Design the pinion for a small toy gearbox motor. The motor's shaft is 2 mm, knurled to 2.02 near its end, and ends 9 mm from the motor's face; a boss takes up the first 1.6 mm. The pinion is pressed on before the motor is fitted, and must then pass through a 6.25 mm hole in the motor's seat. A cover lies 9.8 mm from the face.

The pinion drives a moulded acetal wheel with 36 teeth, module 0.5, 20° pressure angle, profile shift -0.2, at 11.5 mm centre distance. The wheel's teeth lie between 4.5 and 6.5 mm from the motor's face and can float 0.15 mm either way. The ratio must be 3.6 to 1.

The motor runs free at 12,500 rpm and stalls at 3.6 mN m. It reverses often, and the pinion must never slip. The gearbox is greased and closed. Quantity: 200,000 a year.

The ratio asks for 10 teeth, few enough to be undercut at the root. A profile shift of +0.2 thickens them, and the wheel's -0.2 keeps the centre distance standard. The tips are held to 6.1 mm, where full height would make them 6.2, so that they pass the 6.25 mm hole freely.

Stall puts only 3.6/2.5 = 1.4 N on a tooth; the grip on the shaft matters more. The root circle is 3.95 mm across, which leaves just under 1 mm of wall round the bore. Brass holds a press fit there without creeping loose, as a plastic pinion could. The bore is reamed to 2.00 mm for the 2.02 knurl, with a 0.2 mm lead-in at both ends, so either end can go on first.

The pinion is 4 mm long for a 2 mm wheel, so the wheel's float and small errors in the pressing depth do not matter. It has no hub: blanks are turned from bar and the teeth hobbed straight through.

The model, in FreeCAD:

```python
"""Motor pinion. Its inner end is at z = 0, pressed on to 3.7 mm from the motor's face; z points away from the motor."""

import math
import FreeCAD as App
import Part
from FreeCAD import Vector

MODULE, PRESSURE_ANGLE, BACKLASH, PINION_SHIFT = 0.5, 20, 0.12, 0.2
PINION = 10
SHAFT_D = 2
PINION_BORE = SHAFT_D
PINION_LEAD = 0.2
PINION_TIP_D = 6.1
PINION_X = (11.4, 15.4)  # both ends, from the gearbox's middle; the motor's face is at 7.7


def teeth(count, shift=0.0):
    """An involute spur gear's outline, with a tooth on +x."""
    alpha, pitch = math.radians(PRESSURE_ANGLE), MODULE * count / 2
    base, root = pitch * math.cos(alpha), pitch - MODULE * (1.25 - shift)
    tip = PINION_TIP_D / 2

    def involute(r):
        a = math.acos(min(base / r, 1))
        return math.tan(a) - a

    def half(r):
        return (math.pi / 2 + 2 * shift * math.tan(alpha) - BACKLASH / MODULE / 2) / count + involute(pitch) - involute(r)

    def spot(k, way, r):
        angle = 2 * math.pi * k / count + way * half(r)
        return Vector(r * math.cos(angle), r * math.sin(angle), 0)

    middle, edges = (base + tip) / 2, []
    for k in range(count):
        edges += [
            Part.makeLine(spot(k, -1, root), spot(k, -1, base)),
            Part.Arc(spot(k, -1, base), spot(k, -1, middle), spot(k, -1, tip)).toShape(),
            Part.makeLine(spot(k, -1, tip), spot(k, 1, tip)),
            Part.Arc(spot(k, 1, tip), spot(k, 1, middle), spot(k, 1, base)).toShape(),
            Part.makeLine(spot(k, 1, base), spot(k, 1, root)),
            Part.makeLine(spot(k, 1, root), spot(k + 1, -1, root)),
        ]
    return Part.Face(Part.Wire(edges))


def led_in(d, z0, z1, lead=0.3):
    """A bore along z with a lead-in at each end."""
    bore = Part.makeCylinder(d / 2, z1 - z0 - 2 * lead, Vector(0, 0, z0 + lead))
    lower = Part.makeCone(d / 2 + lead, d / 2, lead, Vector(0, 0, z0))
    upper = Part.makeCone(d / 2, d / 2 + lead, lead, Vector(0, 0, z1 - lead))
    return bore.multiFuse([lower, upper]).removeSplitter()


def from_inner(faces):
    return [x - faces[0] for x in faces]


pinion = teeth(PINION, PINION_SHIFT).extrude(Vector(0, 0, from_inner(PINION_X)[1]))
pinion = pinion.cut(led_in(PINION_BORE, *from_inner(PINION_X), PINION_LEAD))

result = pinion
Part.show(result)
```
